Rocking base under a robot's turning load plate. Heights are from the rocking axis, which runs along y.
- Two pivot lugs seat at height 26, each on two M8 screws at x ±26 and two 6 mm dowels at x ±14, at y ±73.
- Centring springs, 30 mm outside, press up at x ±78, at height 28. Inside each stands a 16 mm stop sleeve, its top at height 20.6, which ends the tilt.
- Slewing bearing: 165 outside, 22 high, seated at height 46; ten M5 screws on a 148 circle.
- Below the bearing turns a flange 111 across, its screw heads reaching down to height 37, and a 20 mm spindle. An encoder ring, 41 across, hangs from height 26 downwards; its reader needs M3 threads at x 37.6, y ±14.
- Turntable above, its underside at height 80.
- The cover's opening is 225 across, up to height 47; a rubber wiper at height 42, 211.4 across inside, closes the gap while the drum is level.
- Load 4,900 N; tilt 5 degrees each way.
- Floor dust; 100 a year.

The bearing's screws and the pivot lugs lie at nearly the same radius, so over the lugs the load passes almost straight down through a solid ring 20 mm thick. From the sides it runs round the ring to them, and bends it there with 4,900 × 74 / 2π = 57,700 N mm. On 31 × 20 mm, the ring's width less an M8 hole, that is 28 N/mm²; 6061-T6 yields at about 240. Inside it the floor thins to 7 mm, which clears the turning flange's screw heads by 4 mm. A 44 mm bore lets spindle and encoder ring through.

The drum is 212 across. At 5 degrees its falling side reaches 106 / cos 5° + 47 × tan 5° = 110.5 mm out at the top of the cover's opening, 4.5 mm further than when level and within the 6.5 mm gap. Its rising side draws back to 106 / cos 5° − 42 × tan 5° = 102.7 mm at the wiper, 3 mm short of the wiper's edge. To stay on the drum, the wiper must be cut to 204 mm inside. Its 6 mm wall rises to 2 mm below the turntable, to shield the bearing.

A register 4 mm high centres the bearing. Its ten screws start at 18 degrees; from zero, four of their holes would run into the lugs' M8 holes. Pockets 2 mm deep hold the springs, and at 5 degrees their floors land on the stop sleeves.

It is turned from 6061, with holes and pockets milled from both ends. The wall also has a window and two round ports. They open at heights 53 to 73, right beside the bearing, and nothing closes them, so as drawn the wall lets floor dust in. No neighbour uses them: leave out the 80 × 20 mm window and both 20 mm ports before it is made.

CAD program (CadQuery, mm):

```python
"""Turret. The rocking axis lies at z = 358, so height 26 is z = 384."""

import math
import cadquery as cq

PITCH = {3: 0.5, 4: 0.7, 5: 0.8, 6: 1, 8: 1.25, 10: 1.5, 12: 1.5, 16: 1.5}  # ISO metric coarse up to M10; fine for M12 and M16


def polar(r, degrees):
    return r * math.cos(math.radians(degrees)), r * math.sin(math.radians(degrees))


def circle_of(count, r, start=0):
    return [polar(r, start + k * 360 / count) for k in range(count)]


def corners(x, y):
    return [(x, y), (-x, y), (-x, -y), (x, -y)]


SLEW_OD, SLEW_PITCH, SLEW_OUTER = 165, 124, 74  # bolted crossed roller bearing
ENCODER_R = 20.4
READER_SCREWS = [(37.6, -14), (37.6, 14)]
LUG_Y = 73
LUG_SCREW_X = 26
LUG_DOWEL_X = 14
SPRING_X = 78
SPRING_OD = 30
SPRING_POCKET = 2
TURRET_R, TURRET_WALL, TURRET_Z0 = 106, 6, 384
TURRET_Z1, TURRET_FLOOR, SLEW_Z = 436, 7, 404
PORT_D, PORT_Z, PORT_ANGLES = 20, 421, (-103, -119)
WINDOW, WINDOW_R, WINDOW_ANGLE = (80, 20), 5.5, 9
DOWEL = 6
DOWEL_L = 16
SLEW_TURN = 18
SLEW_SCREWS = circle_of(10, SLEW_OUTER, SLEW_TURN)


def chamfered(profile):
    """The corners of a turned section, each (r, z) or (r, z, chamfer)."""
    points = []
    for k, (r, z, *c) in enumerate(profile):
        ends = (profile[k - 1], profile[(k + 1) % len(profile)]) if c else ()
        points += [(r + (e[0] - r) * c[0] / math.dist(e[:2], (r, z)), z + (e[1] - z) * c[0] / math.dist(e[:2], (r, z))) for e in ends] or [(r, z)]
    return points


def drills(at, z, d, depth):
    """Cylinders that start at height z; a negative depth goes down."""
    return cq.Workplane("XY", origin=(0, 0, z)).pushPoints(at).circle(d / 2).extrude(depth)


FLOOR_Z, REGISTER_Z = TURRET_Z0 + TURRET_FLOOR, SLEW_Z + 4
TURRET = [(ENCODER_R + 1.6, TURRET_Z0, 0.3), (TURRET_R, TURRET_Z0, 1), (TURRET_R, TURRET_Z1, 0.8), (TURRET_R - TURRET_WALL, TURRET_Z1, 0.8),
          (TURRET_R - TURRET_WALL, REGISTER_Z), (SLEW_OD / 2 + 0.05, REGISTER_Z, 0.8),
          (SLEW_OD / 2 + 0.05, SLEW_Z), (SLEW_PITCH / 2 + 5, SLEW_Z, 0.5), (SLEW_PITCH / 2 + 5, FLOOR_Z), (ENCODER_R + 1.6, FLOOR_Z, 0.3)]
LUG_SCREWS, LUG_DOWELS = corners(LUG_SCREW_X, LUG_Y), corners(LUG_DOWEL_X, LUG_Y)
SPRING_POCKETS = [(SPRING_X, 0), (-SPRING_X, 0)]

turret = cq.Workplane("XZ").polyline(chamfered(TURRET)).close().revolve(360, (0, 0, 0), (0, 1, 0))

# A blind thread has its core three pitches deeper, a blind reamed hole 1.5.
turret = (
    turret
    .cut(drills(SLEW_SCREWS, SLEW_Z, 5, -11))
    .cut(drills(SLEW_SCREWS, SLEW_Z, 5 - PITCH[5], -(11 + 3 * PITCH[5])))
    .cut(drills(LUG_SCREWS, TURRET_Z0, 8, 13))
    .cut(drills(LUG_SCREWS, TURRET_Z0, 8 - PITCH[8], 13 + 3 * PITCH[8]))
    .cut(drills(READER_SCREWS, TURRET_Z0, 3, TURRET_FLOOR))
    .cut(drills(LUG_DOWELS, TURRET_Z0, DOWEL - 0.02, DOWEL_L / 2))
    .cut(drills(LUG_DOWELS, TURRET_Z0, DOWEL - 0.22, DOWEL_L / 2 + 1.5))
    .cut(drills(SPRING_POCKETS, TURRET_Z0, SPRING_OD + 1, SPRING_POCKET))
)

port = cq.Workplane("YZ", origin=(TURRET_R, 0, PORT_Z)).circle(PORT_D / 2).extrude(-2 * TURRET_WALL)
for a in PORT_ANGLES:
    turret = turret.cut(port.rotate((0, 0, 0), (0, 0, 1), a))

window = (
    cq.Workplane("YZ", origin=(TURRET_R, 0, PORT_Z))
    .rect(*WINDOW)
    .extrude(-3 * TURRET_WALL)
    .edges("|X")
    .fillet(WINDOW_R)
)
turret = turret.cut(window.rotate((0, 0, 0), (0, 0, 1), WINDOW_ANGLE))

result = turret
```
